A 12 mm toothed belt runs on a small pinion and must not wander off its rear end, where a ball bearing follows closely. Design the piece that goes between the two. The shaft there is 5 mm. The pinion is 9.7 mm across its teeth, and the belt's back stands at 10.9 mm. The 5 x 11 x 4 bearing should sit within 1 mm of the pinion; its inner ring is 6.9 mm outside, and its outer ring stands still. All this turns at up to 800 rpm in a pocket 13.6 mm wide, dry and indoors. The belt only brushes the piece. 2,000 are needed each year.

The piece is a flange and a spacer in one. The flange is 11.5 mm across, 0.3 mm above the belt's back all round, and clears the pocket by about 1 mm. It is 0.4 mm thick, since the belt only brushes it.

A flat washer of that size would rub on the bearing's outer ring. So a hub 6.4 mm across stands 0.3 mm proud at the back and meets the inner ring alone. Together they take 0.7 mm between pinion and bearing.

The step makes it a turned part, drilled and parted off from bar. I use 303 stainless, which stays clean under a brushing belt without a coating that would change such small heights. The 5.1 mm bore slides freely over the shaft, and the guide is simply clamped between its neighbours.

CAD program (build123d, mm):

```python
"""Belt guide. The rear flange of the lay pinion, clamped between its teeth and the rear bearing."""

from build123d import *

GUIDE_D = 11.5
GUIDE_T = 0.4
GUIDE_HUB = (6.4, 0.3)
GUIDE_BORE = 5.1
GUIDE_L = GUIDE_T + GUIDE_HUB[1]
GUIDE_OUTSIDE = [(GUIDE_HUB[0], GUIDE_L), (GUIDE_HUB[0], GUIDE_T), (GUIDE_D, GUIDE_T), (GUIDE_D, 0)]


def half_section(points):
    """The sketch that a turned piece is revolved from."""
    with BuildSketch(Plane.XZ) as section:
        with BuildLine():
            Polyline([(d / 2, z) for d, z in points], close=True)
        make_face()
    return section.sketch


with BuildPart() as guide:
    revolve(half_section([*GUIDE_OUTSIDE, (GUIDE_BORE, 0), (GUIDE_BORE, GUIDE_L)]), Axis.Z)

result = guide.part
```
